Please design the short link that carries the middle of a tagging gun's drive lever and lets it rise and fall. Distances are from the link's fixed pivot.

- Fixed pivot: a 3 mm steel pin held in the body, between bosses 7.8 mm apart. A guide rod shares this pin, midway between the bosses. Its eye is 3.0 mm thick and 6 mm in diameter, and its 4.6 mm wide neck leaves at roughly a right angle to the link.
- Moving pivot: 18.2 mm away, a 3 mm steel pin fixed in the lever, whose cheeks are 3.8 mm apart there.

With each squeeze the link swings 42 degrees down, then 4 back up. A jammed fastener under a hard grip pushes it endwise with 240 N. Greased, room temperature, 200,000 a year.

One end must go inside the lever and the other must go round the guide rod's eye, so the link is a tongue at one end and a fork at the other.

The tongue is 3.4 mm thick, which leaves about 0.2 mm a side between the lever's cheeks. The fork is 3.4 mm wide inside, round the 3.0 mm eye, and 7.4 mm over its two 2 mm prongs. Its root lies 3.6 mm from the pivot, 0.6 mm clear of the eye.

Acetal suits pins that turn in greased holes. In a jam the tongue's hole bears 240 / (3 x 3.4) = 24 MPa, and the prongs 240 / (3 x 4) = 20 MPa. Both holes are 3.15 mm for running play.

The link is 5.9 mm high with round ends. The mould parts along its middle and one slide carries both core pins, so the two holes stay parallel. The gate goes on the tongue's end, which runs free.

CAD program (CadQuery, mm):

```python
"""Idler link. The origin is on the moving pivot, in the tongue; the fixed pivot, in the fork, is at x = 18.2."""

import math
import cadquery as cq

FIT = 0.15
PIN_RUN = 3 + FIT
KNEE = (58, 77)
ANCHOR = (75.5, 72)
FORK = 3.7
EYE = 3

length, tongue = math.dist(KNEE, ANCHOR), 1.7

outline = (
    cq.Workplane("XZ")
    .center(length / 2, 0)
    .slot2D(length + 2 * EYE - 0.1, 2 * EYE - 0.1)
    .pushPoints([(-length / 2, 0), (length / 2, 0)])
    .circle(PIN_RUN / 2)
    .extrude(FORK, both=True)
)

link = (
    cq.Workplane("XY")
    .polyline([
        (-EYE, 0),
        (length - 3.6, 0),
        (length - 3.6, tongue),
        (length + EYE, tongue),
        (length + EYE, FORK),
        (length - 4.6, FORK),
        (length - 5.5, tongue),
        (-EYE, tongue),
    ])
    .close()
    .extrude(EYE, both=True)
    .mirror("XZ", union=True)
    .intersect(outline)
)

result = link
```
